- Sliding pad at the tail of a telescopic boom stage. It is fixed to the inner tube and rubs inside the outer one.
- The gap between tubes is 9 mm; a 0.8 mm steel shim goes under the pad.
- Seat: steel wall at least 6 mm thick. On the narrowest tube only a 28 mm wide strip is flat.
- The outer tube's flat is 66 mm wide at the least.
- The inner tube ends 37 mm behind the pad's middle.
- Worst load about 14 kN, with the stage fully out.
- Slides 800 mm at 45 mm/s, with grease and some grit.
- It must wear visibly before metal touches metal, and be cheap to change.
- 1,400 a year.

Acetal slides well on greased steel, takes up little water and comes as flat sheet. Laser cutting and a countersink therefore finish the part without a mould.

The pad is 8 mm thick. With its 0.8 mm shim it fills the 9 mm gap to within 0.2 mm. It measures 64 mm along the boom and 60 mm across, inside the 66 mm flat it runs on. The narrow seat sets the pressure: 14,000 N on 28 × 64 mm, less the two countersinks, is about 11 MPa, which acetal bears.

Both screws must land on that 28 mm strip, so they stand on the centre line, 14 mm either side of the middle. Their countersinks put the M6 heads 2.5 mm below the rubbing face. That is the wear allowance before steel meets steel.

The part in CadQuery (millimetres):

```python
"""Tail pad."""

import cadquery as cq

CLEAR = {3: 3.4, 4: 4.5, 5: 5.5, 6: 6.6, 8: 9, 10: 11, 12: 13.5, 16: 17.5}
PAD = (64, 60)
PAD_T = 8
PAD_WEAR = 2.5
PAD_SCREWS = (-14, 14)

result = (
    cq.Workplane("XY")
    .rect(*PAD)
    .extrude(-PAD_T)
    .edges("|Z")
    .fillet(4)
    # the heads lie under the wearing face
    .pushPoints([(x, 0) for x in PAD_SCREWS])
    .cskHole(CLEAR[6], 2 * (6.78 + PAD_WEAR), 90)
)
```
